Our robot's joints are zeroed with 5 mm ground pins that line up one link with the next, directly or through a jig. The castings are painted iron or aluminium, and a bare hole would wear or corrode, so eight places per robot get a bush: 3,200 a year.

Datum is the seat face round the hole. The hole is 10 H7 and at least 11 mm deep. The flat round it allows a circle of 18 mm, and at one place another casting sweeps past 7 mm above it. The bush must stay put without any loose parts, end up at H7 for the pin once it's in, and not rust in coolant mist. It carries only the pin's side load by hand.

At 3,200 a year a small round part with a bore through it is bar work: turned and drilled in one chucking. Stainless 303 cuts freely and needs no plating, which would spoil the bore.

The shank is 10.03 mm, so in a 10 H7 hole it has 0.015 to 0.03 mm of interference and holds by the press fit alone. It is 10 mm long and stays off the bottom of an 11 mm hole. A slim taper at its end starts it straight.

Pressing it in squeezes the 2.6 mm wall, and the bore closes by about 0.003 to 0.007 mm in aluminium and 0.005 to 0.013 mm in iron. H7 ends at 5.012 mm, so a bore reamed beforehand at 5.02 mm, to F7, could stay 0.005 mm too wide in aluminium and 0.003 mm in iron. The bore is therefore drilled at 4.85 mm, and reamed to 5 H7 once the bush is in its casting. That leaves the reamer about 0.15 mm to cut. It is a machine reamer, whose short lead runs out in the last 1 mm of the hole and its drill point. A head of 15 × 3 mm sets the depth against the seat. It fits the 18 mm flat and leaves 4 mm under the casting that sweeps past.

CAD program (CadQuery, mm):

```python
"""Gauge bush."""

import cadquery as cq

GAUGE_D, GAUGE_L, GAUGE_HEAD_D, GAUGE_HEAD, GAUGE_BORE = 10.03, 10, 15, 3, 5  # the bushes by which the axes are zeroed
BUSH_BORE = GAUGE_BORE - 0.15  # drilled; reamed to 5 H7 once it's pressed in, which closes it by 0.003 to 0.013
GAUGE_SIDE = [(GAUGE_D / 2 - 0.5, -GAUGE_L), (GAUGE_D / 2, 1 - GAUGE_L), (GAUGE_D / 2, 0), (GAUGE_HEAD_D / 2, 0), (GAUGE_HEAD_D / 2, GAUGE_HEAD)]
corners = [(BUSH_BORE / 2, -GAUGE_L), *GAUGE_SIDE, (BUSH_BORE / 2, GAUGE_HEAD)]

result = cq.Workplane("XZ").polyline(corners).close().revolve(360, (0, 0), (0, 1))
```
